A robot's elbow needs an end stop that gives way before its housing does.

- Datum: the face of a 40 mm boss on the elbow housing, 84 mm from the joint's axis. The boss and the metal behind it allow a hole 46 mm deep.
- The housing is untreated cast aluminium. Keep the pressure in the hole below 100 MPa, even in a crash.
- A lug on the other link strikes from either side, from 14 mm above the face upward. There are 40 mm of free height.
- A rubber buffer, up to 22 mm across, goes over the struck length.
- Load: the drive's peak of 500 N m, which is 5.95 kN, without lasting bend.
- Crash: take up about 110 J, then be replaced from outside.
- One per arm, 1,500 a year.

Strength and toughness together call for tempered 42CrMo4, with a yield point of about 750 MPa. The pin is round, so it is turned, and only its spanner flats are milled.

The stem is 12 mm thick and ends 30 mm above the face. The lug is to start 22 mm above the face, for the reason below, so its force acts 26 mm above the face, 20 mm from the stem's rounded foot. At peak drive the stress is 5,950 × 20 / 170 = 700 MPa, so the stem stays straight. Bent by 30°, it takes 750 × 12³/6 × 0.52 ≈ 110 J.

A 22 mm shank and its threaded tail spread the crash force over 46 mm, and leave 9 mm of the boss all round. That alone isn't enough. As the stem leans away, the lug's edge, 14 mm above the face, bears on it only 8 mm from the foot, and steel bent this far has hardened to about 1,000 MPa. The stem then passes on 1,000 × 12³/6 / 8 = 36 kN, and the hole sees 36,000 × (4×46 + 6×14) / (22 × 46²) ≈ 207 MPa, twice the limit.

So the other link's designer is asked to cut the lug back by 8 mm, to start 22 mm above the face. Its edge then bears 16 mm from the foot, the crash force falls to 18 kN and the pressure to 18,000 × (4×46 + 6×22) / (22 × 46²) ≈ 122 MPa. The pin depends on that cut, and even so it misses the limit of 100 MPa by 22%.

Neither a wider shank nor a deeper cut mends the rest. A 28 mm shank would bring the pressure to 96 MPa, but its collar would strike the other link's hub on the way out, and only 6 mm of the boss would be left round it. With the lug cut back by 14 mm the pressure would be 99 MPa, but the drive's peak would bend the stem, at 5,950 × 23 / 170 = 805 MPa.

So the lead engineer has to choose before the pin is released. Either the housing, of A356, is heat-treated to T6, for a yield point of at least 165 MPa, and 122 MPa is allowed in its hole; or it stays untreated, and a crash may spoil the housing along with the pin. I advise the treatment.

The shank slips into a reamed hole, and an M20 × 1.5 tail behind it pulls the pin home. A hexagon collar, 24 mm across flats and 4 mm high, bears on the boss and lets a spanner take the bent pin out. A 2 mm radius eases the stem's foot.

The model, in build123d:

```python
"""J3 stop pin. It stands on the end of its threaded tail, at z = 0; the boss's face is at z = 46."""

import math
from typing import NamedTuple
from build123d import *

X, Y, Z = Vector(1, 0, 0), Vector(0, 1, 0), Vector(0, 0, 1)


class Turned(NamedTuple):
    """A piece turned about z from z = 0: steps of (diameter, up to z), with chamfered edges."""
    outside: list
    inside: list = []
    edge: float = 0.5


class Stop(NamedTuple):
    """A stop pin: its shank slips into a reamed seat, and its tail is screwed in until the hexagon collar bears."""
    shank: float
    thread: float
    seat: float  # length of shank and tail
    flats: float
    collar: float
    stem: float
    height: float  # above the seat's mouth

    @property
    def blank(self):
        corners = math.ceil(self.flats / math.cos(math.pi / 6))
        return Turned([(self.thread, STOP_TAIL), (self.shank - PLAY, self.seat), (corners, self.seat + self.collar), (self.stem, self.seat + self.height)])

    @property
    def sleeve(self):
        return self.height - self.collar - STOP_ROOT


def spaced(count, first=0.0):
    return [first + 360 * k / count for k in range(count)]


def bolt_circle(centre, way, pcd, angles):
    u, v = (X, Y) if way.Z else (X, Z) if way.Y else (Y, Z)
    return [Vector(centre) + (u * math.cos(math.radians(a)) + v * math.sin(math.radians(a))) * pcd / 2 for a in angles]


PLAY = 0.04
STOPS = {"J1": Stop(18, 16, 47, 19, 4, 12, 30), "J2": Stop(22, 20, 50, 24, 10, 16, 40), "J3": Stop(22, 20, 46, 24, 4, 12, 30)}  # shanks and stems
STOP_TAIL = 12
STOP_RELIEF = (1.15, 2.5)
STOP_ROOT = 2


def outline(corners, plane=Plane.XY):
    """A sketch through corners (u, v), or (u, v, radius) where the corner is rounded."""
    bends = []
    for before, (u, v, *radius), after in zip(corners[-1:] + corners[:-1], corners, corners[1:] + corners[:1]):
        here = Vector(u, v)
        a, b = (Vector(*before[:2]) - here).normalized(), (Vector(*after[:2]) - here).normalized()
        if radius and radius[0]:
            half = math.radians(a.get_angle(b)) / 2
            reach, bulge = radius[0] / math.tan(half), radius[0] / math.sin(half) - radius[0]
            bends.append([here + a * reach, here + (a + b).normalized() * bulge, here + b * reach])
        else:
            bends.append([here])
    edges = []
    for bend, following in zip(bends, bends[1:] + bends[:1]):
        if len(bend) == 3:
            edges.append(Edge.make_three_point_arc(*bend))
        edges.append(Edge.make_line(bend[-1], following[0]))
    return plane * Face(Wire(edges))


def oblong(width, height, radius=0, at=(0, 0)):
    return [(at[0] + u * width / 2, at[1] + v * height / 2, radius) for u, v in ((-1, -1), (1, -1), (1, 1), (-1, 1))]


def level(shape, axis, at):
    """The edges that lie flat at one level."""
    return [e for e in shape.edges() if all(abs((e @ t).dot(axis) - at) < 0.01 for t in (0, 0.3, 0.7))]


def spun(profile, at=(0, 0, 0), way=Z):
    """A profile of (radius, height) revolved about way."""
    return Plane(at, z_dir=way) * Solid.revolve(outline(profile, Plane.XZ), 360, Axis.Z)


def contour(steps, edge, out):
    """The (radius, z) line of turned steps; out is 1 outside and -1 in a bore."""
    line, start = [], 0
    for k, (d, end) in enumerate(steps):
        rises = [out * (d - steps[n][0]) / 2 if 0 <= n < len(steps) else 99 for n in (k - 1, k + 1)]
        first, last = (0 if d == 0 else rise if rise < edge + 0.25 else edge for rise in rises)
        line += [(d / 2 - out * first, start), (d / 2, start + first)] if first > 0 else [(d / 2, start)]
        line += [(d / 2, end - last), (d / 2 - out * last, end)] if last > 0 else [(d / 2, end)]
        start = end
    return [p for k, p in enumerate(line) if k == 0 or math.dist(p, line[k - 1]) > 0.001]


def half_section(t):
    """The sketch that is revolved to a turned piece."""
    inner = contour(t.inside, t.edge, -1) if t.inside else [(0, 0), (0, t.outside[-1][1])]
    return outline(contour(t.outside, t.edge, 1) + inner[::-1], Plane.XZ)


def hexagon(across):
    return [(p.X, p.Y) for p in bolt_circle((0, 0, 0), Z, across / math.cos(math.pi / 6), spaced(6))]


def hex_socket(across, z):
    return outline(hexagon(across), Plane.XY.offset(z))


stop = STOPS["J3"]

(depth, width), r, root = STOP_RELIEF, stop.stem / 2, stop.seat + stop.collar
with BuildPart() as pin:
    revolve(half_section(stop.blank), Axis.Z)
    fillet([e for e in level(pin.part, Z, root) if abs(e.radius - r) < 0.01], STOP_ROOT)
    add(spun(oblong(2 * depth, width, at=(stop.thread / 2, STOP_TAIL - width / 2))), mode=Mode.SUBTRACT)
    extrude(hex_socket(stop.flats, 0), stop.seat + stop.height, mode=Mode.INTERSECT)

result = pin.part
```
